The drone stands on two splayed legs, and each leg's housing wants to tip outward under the weight. One straight member between the two housings has to take that moment.

Measure from the aircraft's centre line, x to the side. Each housing has a round seat of 14.1 mm bore and 30 mm length, centred on x = ±83, and the two are in line. An M3 screw can cross each seat level and fore-and-aft, at its middle. On a slippery floor each skid, 382 mm below the seats, pushes up with 55 N at x = ±255.5, and no sideways grip helps. Leads and a battery are close by. Keep it light and cheap; 4,000 a year.

Each skid's 55 N acts 172.5 mm outboard of its seat, so before the legs spread the member carries 9.5 N·m, the same all the way between the housings.

A sawn length of glass-epoxy tube is cheap and light. Phenolic laminate tube would be cheaper and lighter still, but too soft, as the last sums show. The seats set the outside at 14 mm, so the wall is the real choice. With 1 mm the section modulus is 124 mm³ and the stress 77 MPa, which a hard landing on spread legs would raise to 186 MPa, too close to the material's limit. With 2 mm it is 199 mm³ and 48 MPa. A solid rod would weigh twice as much for 35 MPa.

The tube is 196 mm long and fills both seats to their outer ends. A 3.2 mm hole at each x = ±83 takes the screw that stops it sliding and turning. The holes run fore and aft, at mid-height, where bending hardly stresses the wall.

A phenolic tube would be soft: at a modulus of 7 GPa each housing would tip by almost 4° under this load, so the legs would spread. That lengthens the lever: the drone would settle at 4.4° with each skid 29 mm further out, and the tube would carry 11.1 N·m and 56 MPa. In a hard landing, at twice the weight, the lever would grow to 240 mm and the stress to 132 MPa. Phenolic tube breaks at about 100 MPa, so it would fail here.

So the tube is glass-epoxy, with the same 14 mm outside and 2 mm wall. At a modulus of 18 GPa each housing tips by 1.6° at rest, where the tube carries 10.1 N·m and 50 MPa. A hard landing brings it to 107 MPa, and it stands well over 200. It weighs 28 g instead of 20 g and, unlike aluminium, can't short a chafed lead. The hard landing still has to be tested.

CAD program (build123d, mm):

```python
"""Cross tube, of glass-epoxy, drawn along z from its end at x = -98; the aircraft's centre line is at z = 98, and the screw holes run along y, fore and aft."""

from build123d import *

M3_CLEAR = 3.2
TUBE_WALL = 1
RAIL_X = 83
CROSS_TUBE_D = 14
CROSS_TUBE_WALL = 2
LOBE_HALF = 15


def tube(d, length, wall=TUBE_WALL):
    with BuildPart() as part:
        with BuildSketch():
            Circle(d / 2)
            Circle(d / 2 - wall, mode=Mode.SUBTRACT)
        extrude(amount=length)
    return part.part


CROSS_TUBE_L, CROSS_TUBE_HOLES = 2 * (RAIL_X + LOBE_HALF), [(-RAIL_X, 90), (RAIL_X, 90)]
d = CROSS_TUBE_D
length = CROSS_TUBE_L
wall = CROSS_TUBE_WALL
holes = CROSS_TUBE_HOLES

with BuildPart() as part:
    add(tube(d, length, wall))
    with Locations(*[Rot(0, 0, turn) * Location((0, 0, length / 2 + at), (0, 90, 0)) for at, turn in holes]):
        Hole(M3_CLEAR / 2)

result = part.part
```
